Give the middle segment of a robot thumb a soft gripping face, please. The segment is 15 mm wide, with 2 mm radii along its edges. On the gripping side it is open: a channel 10 mm wide runs along it with a moving link inside, and the pad should close that off from dust and fingers.

Measured along the segment from its lower joint, neighbours need the first 9 mm and everything past 18.5 mm. Each flank is free from the gripping face to about 12 mm back, and the hand leaves 3 mm beside it.

Things are pressed against the thumb with up to 15 N, mostly further out at its tip. The pad should grip dry plastic, glass and card, and last for years indoors. Quantity: 100 a year.

A flat pad would have only 2.5 mm beside the channel on each side to be glued to, and most of that is rounded. So the pad is a U that wraps the gripping face and both flanks, where the glue gets its area. EPDM grips dry surfaces and ages slowly.

It is 8.5 mm long, from 9.5 to 18 mm, so both joints stay free. The face is 1.5 mm thick and the flanks 2 mm, which makes it 19 mm wide. The flanks reach 10.6 mm back from the segment's face. Inner corners of 2 mm follow the segment's edges, and outer ones of 3.8 mm leave nothing sharp to the touch.

The section is the same along its whole length, so a plain two-part mould, opening lengthwise, releases it without a slide.

Wide things rest on the segment's edges through the rubber. A narrow one pressed on the middle will dent the pad into the channel; heavy pinching belongs at the tip.

The model, in FreeCAD:

```python
"""Thumb segment pad. z runs along the segment's gripping face, from its lower joint; that face lies at x = -7.6, and the flanks reach back toward +x."""

import math

import FreeCAD as App
import Part
from FreeCAD import Vector

PAD = 1.5
FINGER_W = 15
THUMB_MIDDLE = 24


def outline(points, z=0):
    """A face at height z through corners (x, y) or (x, y, radius)."""
    corners = [Vector(p[0], p[1], z) for p in points]
    bends = []
    for i, corner in enumerate(corners):
        r = points[i][2] if len(points[i]) > 2 else 0
        if not r:
            bends.append([corner])
            continue
        back = (corners[i - 1] - corner).normalize()
        ahead = (corners[(i + 1) % len(corners)] - corner).normalize()
        half = back.getAngle(ahead) / 2
        reach = r / math.tan(half)
        middle = corner + (back + ahead).normalize() * (r / math.sin(half) - r)
        bends.append([corner + back * reach, middle, corner + ahead * reach])
    edges = []
    for i, bend in enumerate(bends):
        edges.append(Part.LineSegment(bends[i - 1][-1], bend[0]).toShape())
        if len(bend) == 3:
            edges.append(Part.Arc(*bend).toShape())
    return Part.Face(Part.Wire(edges))


def slab(points, start, end):
    """Extrudes an outline from start to end along z."""
    return outline(points, start).extrude(Vector(0, 0, end - start))


def segment_pad_span(length):
    return 9.5, length - (9.5 if length > 30 else 6)


def segment_pad_section(length):
    """It wraps the palm side and both flanks."""
    side, inner = FINGER_W / 2 + (1.2 if length > 30 else 2), FINGER_W / 2
    return [(3, -side), (3, -inner), (-7.6, -inner, 2), (-7.6, inner, 2), (3, inner), (3, side), (-7.6 - PAD, side, 3.8), (-7.6 - PAD, -side, 3.8)]


def make_segment_pad(length):
    return slab(segment_pad_section(length), *segment_pad_span(length))


result = make_segment_pad(THUMB_MIDDLE)
Part.show(result)
```
